On soft bedding our robot's belly would drag, so a loose 12 mm plastic ball under it takes the weight. Design what keeps the ball in place.

Depths are from the belly's face, downward; the floor is at 17 mm. Over the ball's centre a 7 mm chassis post ends at 2.1 mm, and the ball bears on it, with up to 50 N. Your piece has only to hold the ball and take about 3 N sideways. The ball must turn freely in any direction, and must clear a hard floor by at least 2 mm even when it hangs.

The chassis has two holes, 4.7 mm wide and 1 mm deep, 12 mm to each side of the ball. Screws of 2 x 6 mm come through their floors from inside, with their heads seated 2.2 mm above the belly's face. A lamp window starts 9.5 mm ahead of the ball's centre. One per robot, 50,000 a year.

The post carries the weight, so the housing can be a thin ABS moulding with no heavy section.

The ball drops in from the chassis side and is caught by a mouth 10.6 mm wide. The socket is 6.2 mm in radius, which leaves 0.2 mm round the ball. Hanging, the ball's lowest point is 14.7 mm down, 2.3 mm above a hard floor; pushed up against the post, it is 14.1 mm down. The mouth's face lies at 11.8 mm, so the ball always stands proud of it.

Round the socket is a hollow base, 32.8 x 18.4 mm and 5 mm deep, with walls of 1.3 mm. Its front edge, 9.2 mm from the centre, stops short of the lamp window. The curved socket and rounded edges let sheets slide past.

Two 4.4 mm bosses enter the chassis holes and place the housing, and the screws form their threads in 1.6 mm holes. No screw shows from below.

The part in CadQuery (millimetres):

```python
"""Ball housing. About the ball's upright axis; z is the height above the floor, so a depth under the belly is 17 - z."""

import math
import cadquery as cq

BELLY = 17  # the belly's face above the floor
WALL = 2
THIN = 1.2  # chassis floor between each screw's head and its boss
DECK = BELLY + WALL  # inner face of the chassis
DRAFT = 0.6
SCREW_L = 6
PILOT = 1.6
BOSS_D = 4.4
BALL_D = 12
BALL_Z = 8.7
PLINTH_L, PLINTH_W, PLINTH_Z, SOCKET_D, MOUTH_Z = 32.8, 18.4, 12, 17, 5.2
BALL_SCREW_X, BALL_SCREW_Z = 12, DECK + 0.2


def bosses(places, root, tip, d=BOSS_D):
    """Drafted posts, d across at the tip."""
    wide = d / 2 + abs(tip - root) * math.tan(math.radians(DRAFT))
    post = cq.Solid.makeCone(wide, d / 2, abs(tip - root), dir=cq.Vector(0, 0, tip - root))
    return cq.Workplane("XY", origin=(0, 0, root)).pushPoints(places).eachpoint(lambda loc: post.moved(loc))


def pilots(places, mouth, floor, d=PILOT):
    """Drafted holes for thread-forming screws, d across at half their depth."""
    return bosses(places, mouth, floor, d - abs(floor - mouth) * math.tan(math.radians(DRAFT)))


def plinth_plan(inset):
    return (
        cq.Sketch()
        .circle(PLINTH_L / 2 - inset)
        .rect(PLINTH_L + 2, PLINTH_W - 2 * inset, mode="i")
        .clean()
        .vertices(">Y or <Y")
        .fillet(5 - inset)
    )


def plinth(inset, z):
    """The plinth's plan from the belly down to z; it narrows on its way."""
    return (
        cq.Workplane("XY", origin=(0, 0, BELLY))
        .workplane(invert=True)
        .placeSketch(plinth_plan(inset))
        .extrude(BELLY - z, taper=1)
    )


screws, seat = [(-BALL_SCREW_X, 0), (BALL_SCREW_X, 0)], BALL_D / 2 + 0.2
mouth = math.sqrt(seat ** 2 - (BALL_Z - MOUTH_Z - 0.3) ** 2)

socket = (
    cq.Workplane("XZ")
    .moveTo(SOCKET_D / 2, PLINTH_Z)
    .radiusArc((mouth + 1.1, MOUTH_Z), 11)
    .lineTo(0, MOUTH_Z)
    .lineTo(0, PLINTH_Z + 1)
    .lineTo(SOCKET_D / 2, PLINTH_Z + 1)
    .close()
    .revolve(360, (0, 0), (0, 1))
)
cavity = (
    cq.Workplane("XZ")
    .moveTo(seat, BALL_Z)
    .radiusArc((mouth, MOUTH_Z + 0.3), seat)
    .lineTo(mouth, MOUTH_Z - 1)
    .lineTo(0, MOUTH_Z - 1)
    .lineTo(0, BELLY)
    .lineTo(seat + 0.15, BELLY)
    .close()
    .revolve(360, (0, 0), (0, 1))
)

housing = (
    plinth(0, PLINTH_Z)
    .faces("<Z")
    .edges()
    .fillet(0.6)
    .cut(plinth(1.3, PLINTH_Z + 1.3))
    .union(socket)
    .cut(cavity)
    .union(bosses(screws, PLINTH_Z + 1, BALL_SCREW_Z - THIN))
    .cut(pilots(screws, BALL_SCREW_Z - THIN, BALL_SCREW_Z - SCREW_L - 0.5))
)

result = housing
```
